- Job: a throwaway clear tube on a hand pipette; holds 1000 µL with 5 mm of air above, and reaches down an 8.7 mm bore narrowing to 4 mm.
- Datum: the top face. The pipette's cone ends 9 ±1 mm below it, is 6.8 mm across there and widens 0.07 mm per mm upward. It may arrive 0.4 mm off centre.
- An ejector sleeve presses the top face between diameters of 7.8 and 9.2 mm.
- It hangs in a 7.9 mm rack hole, pitch 10 mm. Room: 25 mm above the deck's top, 59.5 mm below.
- Loads: 50 N at most going on, backed by the deck; 40 N coming off; 0.5 N sideways at the point without leaking.
- Flow: 1 mL of water a second at 0.1 bar or less.
- Meets ethanol, bleach, 25 kGy and one cycle at 121 °C.
- Mass 1 g or less; 50 million a year; no side cores in the tool.

Heat, bleach and a grip that relies on stretch point to clear medical polypropylene, injection moulded in one piece and drawn off over the point.

A smooth socket would need more than 50 N at 0.03 mm interference. I let only rounded beads, 0.04 mm high, touch the cone. Two of them, 3 mm apart, seal it and stop it rocking; a lower pair meets a cone pushed too far.

The barrel is 7.7 mm across, to hang free in the hole. Eight ribs end square 58 mm above the point and overlap the deck by 0.42 mm a side. Flutes between them save plastic and widen toward the point, so the cavity draws straight off.

A slim end cone, to enter the tube, below a nearly parallel barrel gives about 1.5 mL under the pipette's cone; one straight taper would leave too little air. The 0.7 mm orifice passes 1 mL a second at about 0.05 bar. The bevel round it leaves only a 0.25 mm ring of end face.

CAD program (FreeCAD, mm):

```python
"""Tip. Heights run up from the point, at the origin; depths run down from the top face, the brief's datum, at z = LENGTH."""

import math
import FreeCAD as App
import Part
from FreeCAD import Vector

LENGTH = 77.98
POINT_D = 1.2
BEVEL_D, BEVEL_Z = 2.0, 2
KNEE_D, KNEE_Z = 7.0, 32
BARREL_D, STEP_Z = 7.7, 58  # hangs free in the 7.9 rack hole
BAND_D, BAND_DEPTH = 9.0, 5  # plain band above the ribs
NECK_D, NECK_DEPTH = 9.2, 1.6
RIM_D, RIM_DEPTH, RIM_R = 9.6, 0.8, 0.2
RIM_DRAFT = 2  # of the rim's outer land
RIBS = 8
FLUTE_W = 1.9  # at the round upper end
FLUTE_TOP_D = 8.7  # floor at that end
FLUTE_CUT, FLANK_ANGLE = 0.9, 25
ROOT_R = 0.15  # at the roots of the ribs
DRAFT = 0.5  # of the ribs and the barrel's bore
SOCKET_D, SOCKET_TAPER, SOCKET_DEPTH = 7.4, 0.07, 13  # the pipette cone's taper, on which the crests of the beads lie; reckoned from the top face
MOUTH_D, LEAD_DEPTH = 7.8, 1.5  # lead-in; the flat round it takes the ejector sleeve
BEAD_DEPTHS = (2, BAND_DEPTH, 9.5, 10.3)
BEAD_H, BEAD_R = 0.04, 1.5  # section of a sealing bead
WALL = 0.5  # where the end cone meets the bevel
ORIFICE_D = 0.7
BAND_Z = LENGTH - BAND_DEPTH
SOCKET_Z = LENGTH - SOCKET_DEPTH
RIB_D = BAND_D - 2 * (BAND_Z - STEP_Z) * math.tan(math.radians(DRAFT))  # over the rib ends, which stand on the rack; drafted

ORIGIN, AXIS = Vector(0, 0, 0), Vector(0, 0, 1)


def crest_r(depth):
    return (SOCKET_D - SOCKET_TAPER * depth) / 2


def socket_r(depth):
    return crest_r(depth) + BEAD_H


def polyline(points):
    """Wire through (radius, z) points."""
    return Part.makePolygon([Vector(r, 0, z) for r, z in points])


def turned(wire):
    return Part.Face(wire).revolve(ORIGIN, AXIS, 360)


# Collar and rim
land_r = RIM_D / 2 - (RIM_DEPTH - RIM_R) * math.tan(math.radians(RIM_DRAFT))
side = polyline([(RIM_D / 2 - RIM_R, LENGTH), (0, LENGTH), (0, STEP_Z), (RIB_D / 2, STEP_Z), (BAND_D / 2, BAND_Z),
                 (NECK_D / 2, LENGTH - NECK_DEPTH), (land_r, LENGTH - RIM_DEPTH), (RIM_D / 2, LENGTH - RIM_R)])
bulge = RIM_R * (1 - math.sqrt(0.5))
rim_arc = Part.Arc(Vector(RIM_D / 2 - RIM_R, 0, LENGTH),
                   Vector(RIM_D / 2 - bulge, 0, LENGTH - bulge),
                   Vector(RIM_D / 2, 0, LENGTH - RIM_R)).toShape()
tip = turned(Part.Wire(side.Edges + [rim_arc]))

# Flutes, which widen toward the point and leave the ribs between them
end_r = FLUTE_W / 2
end_z = BAND_Z - end_r
foot_z = STEP_Z - FLUTE_CUT
foot_r = end_r + (end_z - foot_z) * math.tan(math.radians(DRAFT))


def flute_outline(depth):
    """Outline of a flute at a depth below the neck's radius; the flanks run tangent into the round end."""
    x = NECK_D / 2 - depth
    inset = depth * math.tan(math.radians(FLANK_ANGLE))
    r = end_r - inset
    y = r * math.cos(math.radians(DRAFT))
    z = end_z + r * math.sin(math.radians(DRAFT))
    flanks = Part.makePolygon([Vector(x, -y, z), Vector(x, inset - foot_r, foot_z),
                               Vector(x, foot_r - inset, foot_z), Vector(x, y, z)])
    end = Part.Arc(Vector(x, y, z), Vector(x, 0, end_z + r), Vector(x, -y, z)).toShape()
    return Part.Wire(flanks.Edges + [end])


flute = Part.makeLoft([flute_outline(0), flute_outline(FLUTE_CUT)], True, True)
tip = tip.cut([flute.rotated(ORIGIN, AXIS, (i + 0.5) * 360 / RIBS) for i in range(RIBS)])

# Bevel, end cone, barrel and the floor of the flutes
barrel = turned(polyline([(0, 0), (POINT_D / 2, 0), (BEVEL_D / 2, BEVEL_Z), (KNEE_D / 2, KNEE_Z), (BARREL_D / 2, STEP_Z),
                          (FLUTE_TOP_D / 2, BAND_Z), (0, BAND_Z), (0, 0)]))
tip = tip.fuse(barrel)
# The roots lie within the floor's top diameter, the crests of the ribs outside it
roots = [e for e in tip.Edges
         if STEP_Z + ROOT_R < e.CenterOfMass.z < BAND_Z
         and all(math.hypot(v.X, v.Y) < FLUTE_TOP_D / 2 for v in e.Vertexes)]
tip = tip.makeFillet(ROOT_R, roots)

# Bore from orifice to lead-in, with the sealing beads left standing
knee_r = socket_r(SOCKET_DEPTH) - (SOCKET_Z - KNEE_Z) * math.tan(math.radians(DRAFT))
bore = turned(polyline([(0, 0), (ORIFICE_D / 2, 0), (BEVEL_D / 2 - WALL, BEVEL_Z), (knee_r, KNEE_Z),
                        (socket_r(SOCKET_DEPTH), SOCKET_Z), (socket_r(LEAD_DEPTH), LENGTH - LEAD_DEPTH),
                        (MOUTH_D / 2, LENGTH), (0, LENGTH), (0, 0)]))
for depth in BEAD_DEPTHS:
    bore = bore.cut(Part.makeTorus(crest_r(depth) + BEAD_R, BEAD_R, Vector(0, 0, LENGTH - depth)))

result = tip.cut(bore)
Part.show(result)
```
